Above and behind a crawler's augers, a guard must stop sludge from being thrown over the machine. This is its left half; the right half meets it at the centre plane. Angles are about the auger axis: 0° forward, 90° up, 180° back.

- Auger: flights of 106 mm radius; the drum ends 142 mm from the centre plane.
- Cover at least 90° to 180°.
- A gear case, reaching 19.05 mm from the centre plane, passes through between 96° and 160°.
- Two bracket plates, 36.2 to 44.1 mm from the centre plane, stand on a 112 mm outer radius.
- Two flushing stubs of 8 mm bore stand at 95°, 65 and 110 mm from the centre plane.
- It goes on from the side, after the gear case.
- Oily, wet service; 30 a year.

The brackets set the outside at 112 mm radius. Sheet of 3.04 mm then leaves the inside at 109 mm, so the flights pass with 3 mm to spare. Stainless 316 stands the washing and welds to the brackets.

The blank is laser-cut with all its openings and then rolled to one radius, which needs no die. It spans 82° to 183°, a little beyond the required quarter at both ends. Sideways it runs from 0.25 to 146 mm, past the drum's end.

A notch from 96° to 160° reaches 19.65 mm from the centre plane and clears the gear case by 0.6 mm. Because it is open toward the centre, the half slides on from the side. Each flushing stub feeds a 6 mm hole, smaller than its bore. There is no vent hole: even one of 4 mm, right over the flights, would let sludge spurt through the guard. The hood is open at its front, foot and outer end, so air escapes without it. The outer corners are rounded to 8 mm.

The part in build123d (millimetres):

```python
"""Left hood."""

from functools import cache
from math import cos, radians, sin
from build123d import *

T3 = 3.04
T6 = 6.35
T32 = 31.75


def polar(r, angle, about=(0, 0)):
    return (about[0] + r * cos(radians(angle)), about[1] + r * sin(radians(angle)))


CASE_Y = (T32 + T6) / 2
HOOD_R, HOOD_FROM, HOOD_TO, HOOD_IN, HOOD_OUT, HOOD_CORNER, HOOD_NOTCH = 109, 82, 183, 0.25, 146, 8, (96, 160)  # notch for the gear case
HOOD_NOTCH_Y = CASE_Y + 0.6
JET_Y = (65, 110)
JET_AT = 95
JET_HOLE = 6


def facing(origin, normal):
    return Location(Plane(origin, z_dir=normal))


def hood_arc(start, end):
    with BuildSketch() as band:
        with BuildLine():
            CenterArc((0, 0), HOOD_R, start, end - start)
            CenterArc((0, 0), HOOD_R + T3, start, end - start)
            for angle in (start, end):
                Line(polar(HOOD_R, angle), polar(HOOD_R + T3, angle))
        make_face()
    return band.sketch


@cache
def make_right_hood():
    with BuildPart() as hood:
        extrude(Pos(0, 0, HOOD_IN) * hood_arc(HOOD_FROM, HOOD_TO), HOOD_OUT - HOOD_IN, (0, 0, 1))
        fillet(hood.edges().filter_by(GeomType.LINE).group_by(Axis.Z)[-1], HOOD_CORNER)
        with BuildSketch():
            Polygon((0, 0), *[polar(2 * HOOD_R, a) for a in HOOD_NOTCH], align=None)
        extrude(amount=HOOD_NOTCH_Y, dir=(0, 0, 1), mode=Mode.SUBTRACT)
        with Locations(*[facing((*polar(HOOD_R, JET_AT), y), (*polar(1, JET_AT), 0)) for y in JET_Y]):
            Hole(JET_HOLE / 2, 2 * T3)
    return hood.part


@cache
def make_left_hood():
    with BuildPart() as hood:
        mirror(make_right_hood(), Plane.XY)
    return hood.part


result = make_left_hood()
```
